At the end of a mower's 460 mm swinging arm, a flat guard surrounds the blades and is the part that touches vine trunks. Measure from the spindle axis and the guard's underside. The blades sweep 240 mm, and no more than 60 mm may stay uncut beside a trunk. The guard is clamped under a round plate, 124 mm across, by the motor's four M5 screws on a 76 mm circle, and clears the motor's 56 mm spigot. Below it hang a clear shield, on four M5 studs on a 108 mm circle, and a toothed hoop, 300 mm across, on four more on a 274 mm circle, turned by 45°. A snagged guard may be pulled in its plane with 900 N. Stones strike the edge that faces the arm. 40 a year.

Weight matters most, because the arm has to swing this part in and out at every trunk. In 4 mm 5052 it weighs about 0.6 kg; the same shape in steel would weigh 1.7 kg.

The outside is 316 mm. It covers the hoop by 8 mm all round and stands 38 mm outside the blade tips, which leaves 22 mm of the uncut allowance for steering.

Four windows lighten it, with spokes 50 mm wide and a rim 32 mm wide. Between spokes the rim spans about 150 mm. Taken as simply supported, 900 N gives 34 N m on 683 mm³, or 49 MPa.

The spokes lie at 45°, so the hoop's studs land where spoke and rim meet. The stud heads are pressed in flush. On the side facing the arm, a 70 mm tab is folded down to 26 mm below the underside and takes the stones ahead of the hoop.

CAD program (CadQuery, mm):

```python
"""Guard ring."""

import math
import cadquery as cq

RING_D = 316
RING_BAND = 32
RING_T = 4
SPOKE_W = 50
SKID_W = 70
SKID_H = 30
HEAD_PLATE_D = 124
POT_SPIGOT = 56
POT_PCD = 76
SHIELD_PCD = 108
COMB_D = 300
COMB_T = 3
COMB_RING_W = 20
COMB_PCD = COMB_D - 2 * COMB_T - COMB_RING_W
BEND_R = 6


def polar(r, angle):
    return r * math.cos(math.radians(angle)), r * math.sin(math.radians(angle))


def circle_of(pcd, count, start=0):
    return [polar(pcd / 2, start + 360 * k / count) for k in range(count)]


COMB_STUDS, SHIELD_STUDS = circle_of(COMB_PCD, 4, 45), circle_of(SHIELD_PCD, 4)

edge = RING_D / 2

# one window between two spokes, centred on +x
inner, outer = HEAD_PLATE_D / 2, edge - RING_BAND
inner_angle = 45 - math.degrees(math.asin(SPOKE_W / 2 / inner))
outer_angle = 45 - math.degrees(math.asin(SPOKE_W / 2 / outer))
window = (
    cq.Workplane("XY")
    .moveTo(*polar(inner, -inner_angle))
    .lineTo(*polar(outer, -outer_angle))
    .threePointArc((outer, 0), polar(outer, outer_angle))
    .lineTo(*polar(inner, inner_angle))
    .threePointArc((inner, 0), polar(inner, -inner_angle))
    .close()
    .extrude(RING_T)
    .edges("|Z")
    .fillet(6)
)

# bent skid, running out of the ring's band
back = -edge - 14
bend = BEND_R + RING_T
skid = (
    cq.Workplane("YZ")
    .moveTo(-edge + RING_BAND / 2, RING_T)
    .lineTo(back + bend, RING_T)
    .tangentArcPoint((back, RING_T - bend), relative=False)
    .lineTo(back, RING_T - SKID_H)
    .lineTo(back + RING_T, RING_T - SKID_H)
    .lineTo(back + RING_T, -BEND_R)
    .tangentArcPoint((back + bend, 0), relative=False)
    .lineTo(-edge + RING_BAND / 2, 0)
    .close()
    .extrude(SKID_W / 2, both=True)
)

part = cq.Workplane("XY").circle(edge).circle(POT_SPIGOT / 2 + 0.25).extrude(RING_T).union(skid)
for turn in (0, 90, 180, 270):
    part = part.cut(window.rotate((0, 0, 0), (0, 0, 1), turn))

result = (
    part
    .cut(cq.Workplane("XY").pushPoints(circle_of(POT_PCD, 4)).circle(2.75).extrude(RING_T))
    # flush studs for the comb and the blade shield
    .cut(cq.Workplane("XY").pushPoints(COMB_STUDS + SHIELD_STUDS).circle(5 / 2).extrude(RING_T))
)
```
